Three M12 x 1 inductive switches travel with a loader's carriage and read steel flags on the back of its beam, across a gap of 2 mm. This part hangs them from the rear edge of the carriage plate, which is 24 mm thick; from the middle of that edge, the switches' axes lie 77, 101 and 125 mm down in one vertical line, and point square to the edge. The flags' faces lie 14 mm in front of the edge. Another plate rests on top of the carriage plate and overhangs the edge, so nothing may rise more than 12 mm above the datum. The carriage can stop at 7 m/s², and cables may tug with 10 N. Yearly need: 120.

The gap of 2 mm must survive vibration and a pull on a cable, so the plate's bending decides its section. A strip of 40 x 6 mm, pulled with 10 N at 125 mm, gives F L³ / 3 E I = 0.04 mm. That is small beside the gap.

I saw the strip from bright S235 flat, 152 mm long, and drill and tap it in a jig. No bends are needed, because the switches already point square to the edge that it hangs from.

Two 6.6 mm holes, 22 mm apart, take M6 screws into the middle of the carriage plate's edge. The strip's top ends 11 mm above them, 1 mm under the overhanging plate. The three M12 x 1 holes are tapped, so each switch is screwed in to its gap and then locked with a nut. Six millimetres give six turns of thread.

The model, in build123d:

```python
"""Switch plate. Its origin lies 65 mm below the middle of the carriage plate's edge, on the face that bears on it; y points up, and z away from the edge."""

import math
from typing import NamedTuple
from build123d import *

DOWN = (0, 0, -1)
BASED = (Align.CENTER, Align.CENTER, Align.MIN)
PITCH = {5: 0.8, 6: 1, 8: 1.25, 10: 1.5, 12: 1.75, 16: 2}  # ISO 261 coarse
CLEARANCE = {5: 5.5, 6: 6.6, 8: 9, 10: 11}  # ISO 273 medium
DRILL_POINT = 0.3  # height of a 118 degree point, in diameters
GUIDE_H = 30
BEAM_Z = 410  # height of the beam's underside
BEAM_S = 200
BEAM_TOP = BEAM_Z + BEAM_S
PAD_T = 7
SEAT_Z = BEAM_TOP + PAD_T
STOP_X = 1205
BUFFER_L = 20
FLAG_SIZE = (100, 16, 6)
PLATE_X = (-245, 155)
PLATE_T = 24
PLATE_Z = SEAT_Z + GUIDE_H
PLATE_TOP = PLATE_Z + PLATE_T
X_RANGE = (-(STOP_X - BUFFER_L) - PLATE_X[0], STOP_X - BUFFER_L - PLATE_X[1])
X_SWITCH_X, X_SWITCH_Z, SWITCH_PITCH = -225, BEAM_Z + 148, 24
SWITCH_PLATE_SIZE, SWITCH_PLATE_SCREWS = (40, 152, 6), 22


class Holes(NamedTuple):
    """Like holes: their mouths, and the way in which they run into the piece."""
    kind: str
    d: float
    depth: float
    at: list
    way: tuple = DOWN
    blind: bool = False
    pitch: float = 0
    head: tuple = ()  # counterbore: diameter, depth
    sink: float = 0  # countersink
    slot: tuple = ()  # from one end's centre to the other's

    @property
    def core(self):
        return round(self.d - {"tap": self.pitch - 0.001, "ream": 0.2}.get(self.kind, 0), 1)

    @property
    def drilled(self):
        return self.depth + 3 * self.pitch * self.blind


def plain(d, depth, at, way=DOWN, **more):
    return Holes("drill", d, depth, at, way, **more)


def tapped(m, depth, at, way=DOWN, blind=False, pitch=0):
    return Holes("tap", m, depth, at, way, blind, pitch or PITCH[m])


def row(pitch, count, middle=0):
    return [middle + pitch * (k - (count - 1) / 2) for k in range(count)]


def pair(pitch, middle=0):
    return row(pitch, 2, middle)


def drill(*sets):
    """Cuts sets of holes in the part that is being built."""
    for h in sets:
        if h.slot:
            for d, depth in ((h.d, h.depth), h.head):
                with BuildSketch(Plane.XY.offset(h.at[0][2]), mode=Mode.PRIVATE) as slots:
                    with Locations(*[p[:2] for p in h.at]):
                        SlotCenterToCenter(math.hypot(*h.slot), d, rotation=90 * bool(h.slot[1]))
                extrude(slots.sketch, -depth, mode=Mode.SUBTRACT)
            continue
        with Locations(*[Plane(p, z_dir=-Vector(h.way)) for p in h.at]):
            if h.head:
                CounterBoreHole(h.d / 2, h.head[0] / 2, h.head[1], h.depth)
            elif h.sink:
                CounterSinkHole(h.d / 2, h.sink / 2, h.depth, 90)
            else:
                Hole(h.d / 2, h.depth)
            if h.blind:
                Hole(h.core / 2, h.drilled)
                with Locations((0, 0, -h.drilled)):
                    Cone(0, h.core / 2, DRILL_POINT * h.core, align=(Align.CENTER, Align.CENTER, Align.MAX), mode=Mode.SUBTRACT)


X_LIMIT = 80
HOME_AHEAD = 40
X_TRIPS = ((X_RANGE[0] + X_LIMIT, -1), (X_RANGE[0] + X_LIMIT + HOME_AHEAD, -1), (X_RANGE[1] - X_LIMIT, 1))  # where each switch answers, and which way its flag runs on
X_FLAGS = [(X_SWITCH_X + trip + way * FLAG_SIZE[0] / 2, z) for (trip, way), z in zip(X_TRIPS, row(SWITCH_PITCH, 3, X_SWITCH_Z))]
SWITCH_PLATE_MID = PLATE_TOP - 1 - SWITCH_PLATE_SIZE[1] / 2
SWITCH_PLATE_HOLES = {
    "screws": plain(CLEARANCE[6], SWITCH_PLATE_SIZE[2], [(x, PLATE_Z + PLATE_T / 2 - SWITCH_PLATE_MID, SWITCH_PLATE_SIZE[2]) for x in pair(SWITCH_PLATE_SCREWS)]),
    "switches": tapped(12, SWITCH_PLATE_SIZE[2], [(0, z - SWITCH_PLATE_MID, SWITCH_PLATE_SIZE[2]) for _, z in X_FLAGS], pitch=1)}
size = SWITCH_PLATE_SIZE
holes = SWITCH_PLATE_HOLES

with BuildPart() as block:
    Box(*size, align=BASED)
    drill(*holes.values())

result = block.part
```
